We need the dirty-water tank for a scrubbing robot. It stands in a well under the lid and is lifted out full, by a strap, to be poured away and rinsed by hand.

Datum: well floor for z, robot's centre for x and y, y forward. At z 173 the well reaches x ±170, y 46 and −170; its walls draft in by 1 degree downward. Rear plan corners are centred on x ±88, y −88; the front ones have a radius of 22. Ribs 6 mm high carry the tank. Two screw heads stand 1.65 mm into the well from its rear wall, at x ±16, z 126. The lid's underside is at z 179.

Two 40 mm pipes stand inside, over ports at x 0, y −47 and x 60, y −40; a baffle and a float valve are fitted on top of them later. The strap's M4 bosses, 12 mm across, sit at x ±120, y −58. A capacitive sensor outside the well's 2.8 mm front wall sees through 20 mm. Hold at least 8.5 litres to the brim, under the fan's suction of up to 8 kPa. 2,000 a year.

The tank follows the well with 3 mm of air all round, 1.35 at the two screw heads, which gives about 9.7 litres to the brim, less 0.3 for the pipes. It is rotationally moulded in HDPE: a closed, seamless box with a cheap mould, and a material to which pipes and bosses can be spin welded. Outer edges are rounded by 6 mm so that the powder fills them.

Walls are 4 mm, for the suction and the lifting load. At 8 kPa the floor, 320 by 196 mm inside and held at its edges, is stressed to 0.47 × 0.008 × 196² / 4² = 9 MPa, under half of HDPE's yield. To the sensor that makes 2.8 + 3 + 4 = 9.8 mm, and about 3 more when the suction draws the front wall in, within its 20.

The top is the weak spot under suction: it is 326 by 202 mm inside, and the 130 mm opening interrupts it. If the strips beside the opening carry the whole load across, they are stressed to about 0.5 × 0.008 × 202² / 4² × 326 / (326 − 130) = 17 MPa. That is below yield, but too near it for HDPE, which creeps, to bear for hours. A first tank must therefore be held at 8 kPa for a full run. If its top stays sunken or the cap leaks, more powder must make the walls 5 mm, which brings the stress to about 11 MPa and still leaves 9 litres beside the pipes.

The top lies at z 170, which leaves 9 mm under the lid for caps and strap. All holes are cut after moulding. A 130 mm opening at x 36, y −54 stands over both pipes, so that baffle, float and a cleaning hand go through it. A 40 mm drain sits in the front left corner, where the tank pours out when tipped. Two 40 mm holes below take the pipes.

The model, in CadQuery:

```python
"""Waste tank. Here z counts from the ground under the robot, and the well's floor lies at 446.8. Holds 9.7 litres to the brim, less 0.3 for the pipes; the level sensor ends the run at about 6.2, and the float shuts the air off at 7. It is poured out by the drain in its corner."""

import math
import cadquery as cq

SIDES = (1, -1)  # right, left
CORNER = 88
WALL = 2.8
DEEP_DRAFT = 1
TOP_Z = 629
LID_DEPTH = 9
WELL_HALF, WELL_FRONT, WELL_LOW = 170, 46, 444
WELL_FLOOR = WELL_LOW + WALL
RISER_Y = -47
TANK_ROUND = 6
LARGE_INSERT = (4, 12, 22, 11)
WASTE_RIB = 6
WASTE_LOW, WASTE_TOP, WASTE_GAP, WASTE_T = WELL_FLOOR + WASTE_RIB, 617, 3, 4
MANHOLE = (36, -54)
MANHOLE_D = 130
STANDPIPE_D = 40
STRAP_X = 120
STRAP_Y = -58
DRAIN, DRAIN_D = (-134, 10), 40
FAN = (60, -40)
PORTS = [(0, RISER_Y), FAN]


def slope(degrees):
    return math.tan(math.radians(degrees))


def well_shrink(z):
    return (TOP_Z - LID_DEPTH - z) * slope(DEEP_DRAFT)


def rear_plan(half, front, r, z):
    """The plan cut off at y = front, with corners of radius r there."""
    return (
        cq.Workplane("XY", origin=(0, 0, z))
        .moveTo(r - half, front)
        .lineTo(half - r, front)
        .tangentArcPoint((half, front - r), relative=False)
        .lineTo(half, -CORNER)
        .tangentArcPoint((CORNER, -half), relative=False)
        .lineTo(-CORNER, -half)
        .tangentArcPoint((-half, -CORNER), relative=False)
        .lineTo(-half, front - r)
        .tangentArcPoint((r - half, front), relative=False)
        .close()
        .val()
    )


def mirrored(points):
    return [(s * x, y) for s in SIDES for x, y in points]


def well_form(grow, low, top, round_low, round_top):
    """The tank well's room, grown all round."""
    plans = [
        rear_plan(
            WELL_HALF + grow - well_shrink(z),
            WELL_FRONT + grow - well_shrink(z),
            22 + grow - well_shrink(z),
            z,
        )
        for z in (low, top)
    ]
    return (
        cq.Workplane(obj=cq.Solid.makeLoft(plans, True))
        .faces("<Z").edges().fillet(round_low)
        .faces(">Z").edges().fillet(round_top)
    )


def upright_holes(points, d, low, top):
    return (
        cq.Workplane("XY", origin=(0, 0, low))
        .pushPoints(points)
        .circle(d / 2)
        .extrude(top - low)
    )


def waste_form(inset):
    return well_form(-WASTE_GAP - inset, WASTE_LOW + inset, WASTE_TOP - inset, TANK_ROUND - inset, TANK_ROUND - inset)


result = (
    waste_form(0)
    .cut(waste_form(WASTE_T))
    .cut(upright_holes([MANHOLE], MANHOLE_D, WASTE_TOP - WASTE_T, WASTE_TOP))
    .cut(upright_holes(mirrored([(STRAP_X, STRAP_Y)]), LARGE_INSERT[1], WASTE_TOP - WASTE_T, WASTE_TOP))
    .cut(upright_holes([DRAIN], DRAIN_D, WASTE_TOP - WASTE_T, WASTE_TOP))
    .cut(upright_holes(PORTS, STANDPIPE_D, WASTE_LOW, WASTE_LOW + WASTE_T))
)
```
